Ten nozzles on an ionizing air bar each hold a 7 kV needle and blow air past it toward a web. Heights are from the bar's flat front face, positive outward.
- Screws into an M10 x 1.25 hole, through a 4 mm wall into a 10 mm air duct. The next nozzle is 50 mm away.
- Seals on the front face with a 9.5 x 1.5 mm O-ring, up to 5 bar.
- Holds a 1.5 mm tungsten needle from −6 to +6 mm, with a 1.2 mm neck from −1.5 to 0 mm.
- Leaves the needle's inner 2.5 mm bare for a 1.9 mm spring, which reaches a contact at −10.75 mm.
- Passes at most 25 l/min of free air at 3 bar.
- The needle's point must not stand proud.
- Worn needles are changed by hand, without opening the bar.
- Sees ozone, monthly alcohol wiping and 0 to 40 °C.
- 30,000 a year.

A worn needle has to come out without tools, so needle and nozzle are one unit that unscrews. ABS V0 is injection moulded round the needle and fills its neck, which keys it in place. Four ribs, 18.4 mm across at the base, give the fingers a grip. The 6.5 mm stem turns out in 6.5/1.25 = about five turns.

The body is 9 mm high, which puts the rim 3 mm beyond the needle's tip.

Air comes up the hollow stem and leaves by two 0.5 mm jets, one each side of the needle. At about 12 l/min per mm² and bar absolute, with a discharge factor of 0.8, they pass 0.39×4×12×0.8 = 15 l/min. Jets of 0.7 mm would pass about 30, over the limit.

A 1.2 mm deep groove under the shoulder squeezes the 1.5 mm O-ring by 20%. At 5 bar the nozzle is pushed out with at most 0.5×π/4×13.8² = 75 N. The stem's 30 mm² core carries that at 2.5 MPa.

The part in CadQuery (millimetres):

```python
"""Nozzle. Moulded round the needle's necked shank, and changed with it; its stem screws into the housing."""

import cadquery as cq

WALL = 2
PLAY = 0.2
NOZZLE_D = 16
NOZZLE_H = 9
NOZZLE_TAPER = 3
RIB_D = 3.6
RIB_CIRCLE = 14.8
MOUTH_D, MOUTH_FLOOR = 9.4, 2.5
STEM_D = 10
STEM_L = 6.5
STEM_BORE = 5.6
GROOVE_D, GROOVE_H = 13.8, 1.2  # squeezes by 20% a 9.5 x 1.5 O-ring that is stretched on the stem
JET_D, JET_SPAN = 0.5, 4.6  # a jet on each side of the needle, fed by the stem's bore
SLEEVE_D, SLEEVE_END = 3.6, -3.5  # grips the needle inside the stem
NEEDLE_D, NEEDLE_TAIL, NEEDLE_TIP, NEEDLE_POINT, NEEDLE_FLAT, NECK_D, NECK_L = 1.5, -6, 6, 3, 0.1, 1.2, 1.5


def turned(*profile):
    """A solid of revolution about z from (radius, z) corners."""
    return cq.Workplane("XZ").polyline(profile).close().revolve(360, (0, 0, 0), (0, 1, 0))


def tube(bore, d, length):
    return turned((bore / 2, 0), (d / 2, 0), (d / 2, length), (bore / 2, length))


def make_needle():
    """Its neck keys it in the nozzle."""
    r, neck = NEEDLE_D / 2, NECK_D / 2
    return turned((0, NEEDLE_TAIL), (r, NEEDLE_TAIL), (r, -NECK_L), (neck, -NECK_L), (neck, 0), (r, 0), (r, NEEDLE_TIP - NEEDLE_POINT),
                  (NEEDLE_FLAT / 2, NEEDLE_TIP), (0, NEEDLE_TIP))


draft, floor = 0.1, MOUTH_FLOOR - WALL
r = NOZZLE_D / 2
grip = (
    cq.Sketch()
    .circle(r)
    .parray(RIB_CIRCLE / 2, 0, 360, 4)
    .circle(RIB_D / 2)
    .reset()
    .clean()
    .vertices(cq.selectors.BoxSelector((-r, -r, -1), (r, r, 1)))  # the corners between the ribs and the body
    .fillet(1)
    .reset()
)
nozzle = (
    cq.Workplane("XY")
    .placeSketch(grip)
    .extrude(NOZZLE_H, taper=NOZZLE_TAPER)
    .faces(">Z").edges().fillet(0.3)
    .cut(turned((0, MOUTH_FLOOR), (MOUTH_D / 2 - 0.2, MOUTH_FLOOR), (MOUTH_D / 2, NOZZLE_H), (0, NOZZLE_H)))
)
nozzle = nozzle.edges(cq.selectors.NearestToPointSelector((0, 0, MOUTH_FLOOR))).fillet(1)
nozzle = nozzle.faces(">Z").edges(cq.selectors.NearestToPointSelector((0, 0, NOZZLE_H))).fillet(0.5)
nozzle = (
    nozzle.union(cq.Workplane("XY").circle(STEM_D / 2).extrude(-STEM_L))
    .faces("<Z").edges().chamfer(0.9)  # leads the thread in
    .cut(tube(STEM_D, GROOVE_D, GROOVE_H))
    .edges(cq.selectors.BoxSelector((-r, -r, GROOVE_H - PLAY), (r, r, GROOVE_H + PLAY)))
    .fillet(0.3)
    .cut(turned((0, -STEM_L), (STEM_BORE / 2 + draft, -STEM_L), (STEM_BORE / 2, floor), (SLEEVE_D / 2, floor),
                (SLEEVE_D / 2 - draft, SLEEVE_END), (0, SLEEVE_END)))
    .cut(cq.Workplane("XY").rarray(JET_SPAN, 1, 2, 1).circle(JET_D / 2).extrude(NOZZLE_H))
    .cut(make_needle())
)

result = nozzle
```
